- The wheel of a flat-lying centrifugal fan in a bathroom ceiling unit: about 150 m³/h at 1,400 rpm, always turning anticlockwise, seen from the air inlet.
- Datum: the plane of the wheel's motor-side edge, on the shaft's axis.
- Metal drive bush: hexagon 14 mm across flats, from 30 to 46 mm. Both its end faces must stay bare for the shaft and a 12 mm washer.
- The motor stands partly inside the wheel: 76 mm across up to 19 mm, then 28 mm across up to 24 mm. It needs cooling air.
- Air inlet: 106 mm bore, its lip at 73.5 mm.
- Nearest scroll wall: 75 mm from the axis.
- Torque: 0.12 N·m. Humid air with lint.
- Number: 100,000 a year.

Low speed and little depth call for many short, forward-curved blades. Thirty of them run from 53 to 65 mm radius, so the eye matches the 106 mm inlet. Tip speed is 9.5 m/s.

The wheel is flame-retardant PP, injection moulded round the bush. The hexagon carries the torque, and 1.5 mm lips over its ends hold it axially. Openings of 12.6 mm leave its faces bare, so a nut can clamp metal only; PP would creep under it.

The back plate rises as a dome over the motor, with six 10 mm vents.

A ring ties the blade tips together at the inlet end. Its bore is 61.5 mm in radius and the back plate's edge 60.5 mm, so ring and plate do not overlap along the pull and the tool needs no slides. The blades taper for release. Three equal gates fill the wheel evenly, which helps it run true.

The model, in CadQuery:

```python
"""Blower wheel."""

from math import asin, atan2, cos, degrees, dist, radians, sin
import cadquery as cq

THIN = 2
RIB_DRAFT = 0.5
MOTOR_Z = 30
SHOULDER_Z = 52
WHEEL_Z, WHEEL_H, WHEEL_R, BLADE_R, BLADES, BLADE_T = 39, 70, 65, 53, 30, 2.2
HUB_D, BACK_R, RING_R = 20, 60.5, 61.5  # the ring lies outside the back plate
BUSH_FLATS, BUSH_BORE_L, HUB_WEB, HUB_LIP, HUB_LIP_D = 14, 13, 3, 1.5, 12.6  # the nut clamps a metal bush, which is moulded in
HUB_SEAT = MOTOR_Z + SHOULDER_Z - WHEEL_Z
DOME = [(46, 0), (41, 19), (32, 25), (HUB_D / 2, HUB_SEAT - BUSH_BORE_L - HUB_LIP)]  # underside of the wheel, clear of the motor


def polar(centre, r, angle):
    return centre[0] + r * cos(radians(angle)), centre[1] + r * sin(radians(angle))


def drafted(outline, z0, z1, angle):
    """A flat outline that stands at z0 and narrows on its way to z1."""
    solid = cq.Solid.extrudeLinear(outline, [], cq.Vector(0, 0, abs(z1 - z0)), angle)
    if z1 < z0:
        solid = solid.mirror("XY")
    return cq.Workplane(obj=solid.translate(cq.Vector(0, 0, z0)))


def wheel_inside():
    """The cone from the back plate's edge to the ring's bore."""
    return cq.Workplane(obj=cq.Solid.makeCone(BACK_R, RING_R, WHEEL_H))


def bush_blank():
    return (
        cq.Workplane("XY", origin=(0, 0, HUB_SEAT - BUSH_BORE_L))
        .polygon(6, BUSH_FLATS / cos(radians(30)))
        .extrude(BUSH_BORE_L + HUB_WEB)
    )


def blade_section():
    """A round-ended slot along an arc."""
    root, tip = (BLADE_R + BLADE_T / 2, 0), polar((0, 0), WHEEL_R - BLADE_T / 2, 5)
    sagitta, chord = 1.6, dist(root, tip)
    r = (chord**2 / 4 + sagitta**2) / (2 * sagitta)
    mid = degrees(atan2(tip[1] - root[1], tip[0] - root[0])) - 90
    half = degrees(asin(chord / 2 / r))
    centre = polar(((root[0] + tip[0]) / 2, (root[1] + tip[1]) / 2), r - sagitta, mid + 180)
    a0, a1 = mid - half, mid + half
    r_out, r_in = r + BLADE_T / 2, r - BLADE_T / 2
    return (
        cq.Workplane("XY")
        .moveTo(*polar(centre, r_out, a0))
        .threePointArc(polar(centre, r_out, mid), polar(centre, r_out, a1))
        .threePointArc(polar(tip, BLADE_T / 2, a1 + 90), polar(centre, r_in, a1))
        .threePointArc(polar(centre, r_in, mid), polar(centre, r_in, a0))
        .threePointArc(polar(root, BLADE_T / 2, a0 - 90), polar(centre, r_out, a0))
        .close()
        .val()
    )


ring_z, top = WHEEL_H - THIN, HUB_SEAT + HUB_WEB + HUB_LIP
section = blade_section()  # curved forward
# a blade tapers away from the back plate, and its tip away from the ring
blade = (
    drafted(section, 1, ring_z, RIB_DRAFT)
    .intersect(wheel_inside())
    .union(drafted(section, ring_z, 0, RIB_DRAFT).cut(wheel_inside()))
)
blades = (
    cq.Workplane("XY")
    .polarArray(0, 0, 360, BLADES)
    .eachpoint(lambda loc: blade.val().moved(loc))
)

# back plate, dome and hub
outer = [(r + dr, z + dz) for (r, z), (dr, dz) in zip(DOME, [(1.5, 2), (1.7, 1.3), (0.8, 2), (0, 2)])]
wheel = (
    cq.Workplane("XZ")
    .polyline([(0, DOME[-1][1]), *DOME[::-1], (WHEEL_R, 0), (WHEEL_R, THIN), *outer, (HUB_D / 2 - 0.3, top), (0, top)])
    .close()
    .revolve(360, (0, 0, 0), (0, 1, 0))
    .intersect(wheel_inside())
)
ring = cq.Workplane("XY", origin=(0, 0, ring_z)).circle(WHEEL_R + 1).extrude(THIN).cut(wheel_inside())
wheel = wheel.union(ring).union(blades).cut(bush_blank())

# the bush's faces stay bare; vents over the motor
wheel = wheel.cut(cq.Workplane("XY").circle(HUB_LIP_D / 2).extrude(top))
wheel = wheel.cut(cq.Workplane("XY").polarArray(22, 0, 360, 6).circle(5).extrude(top))

result = wheel
```
